Each driven wheel has a motor and gearbox that hang from a mounting plate, and they need a case that holds in an explosion of 8 bar, keeps rain out and passes on the motor's heat. The plate and a separate end cap each bring a male M90 × 1.5 flameproof thread, 13 mm long with an O-ring in its first 3 mm; measured from the plate's shoulder, the motor train is 202 mm long and up to 80 mm across, with a plug socket beside it that reaches 211 mm, and 10 mm must stay free behind the 202 for the leads. The cap's floor stands 3 mm inside its own shoulder, the case is slid through a 100.4 mm hole in the frame, and 480 are needed a year.

A plain tube with the same female thread in each end does the job, and both ends are cut with the same tools. At 216 mm long it puts the cap's floor at 213 mm, which leaves 11 mm for the leads and 2 mm behind the socket.

The outside is 100 mm, to pass the frame's hole. The bore is 88 mm, so the wall is 6 mm, and 4.8 mm at the O-ring's seat. There 8 bar gives only 0.8 × 90.4/(2 × 4.8) = 7.5 MPa: the threads set the wall, not the pressure. Each thread is 10 mm long behind the O-ring, which leaves five full turns after the chamfers.

Aluminium carries the motor's heat outward and is light on a part made four times a robot. It is turned from tube, so little metal is lost, and then anodised.

The part in CadQuery (millimetres):

```python
"""Motor can."""

import cadquery as cq

FINE = 1.5
LEAD_IN = 0.5
PLUG_L, PLUG_GROOVE = 13, 3  # flameproof threaded joint: five full threads behind an O-ring
CAN_D = 100
CAN_BORE = 88
CAN_L = 216
CAN_THREAD = 90


def section(*steps):
    """The half section of a round piece, from corners (diameter, z)."""
    return cq.Workplane("XZ").polyline([(d / 2, z) for d, z in steps]).close()


def mouth(d, z, way):
    """Corners of the female thread that takes a plug, from its end face at z: the O-ring's seat, the thread, then the core bore."""
    return [
        (d + 0.4, z),
        (d + 0.4, z + way * PLUG_GROOVE),
        (d, z + way * PLUG_GROOVE),
        (d, z + way * (PLUG_L + 0.5)),
        (core(d), z + way * (PLUG_L + 0.5)),
    ]


def core(d):
    """The diameter to which a thread's hole is drilled or bored."""
    return d - FINE


can = (
    section(
        (CAN_D, -CAN_L),
        (CAN_D, 0),
        *mouth(CAN_THREAD, 0, -1),
        (core(CAN_THREAD), -18),
        (CAN_BORE, -19),
        (CAN_BORE, 19 - CAN_L),
        (core(CAN_THREAD), 18 - CAN_L),
        *mouth(CAN_THREAD, -CAN_L, 1)[::-1],
    )
    .revolve(360, (0, 0, 0), (0, 1, 0))
    .faces("<Z or >Z")
    .edges()
    .chamfer(LEAD_IN)
)

result = can
```
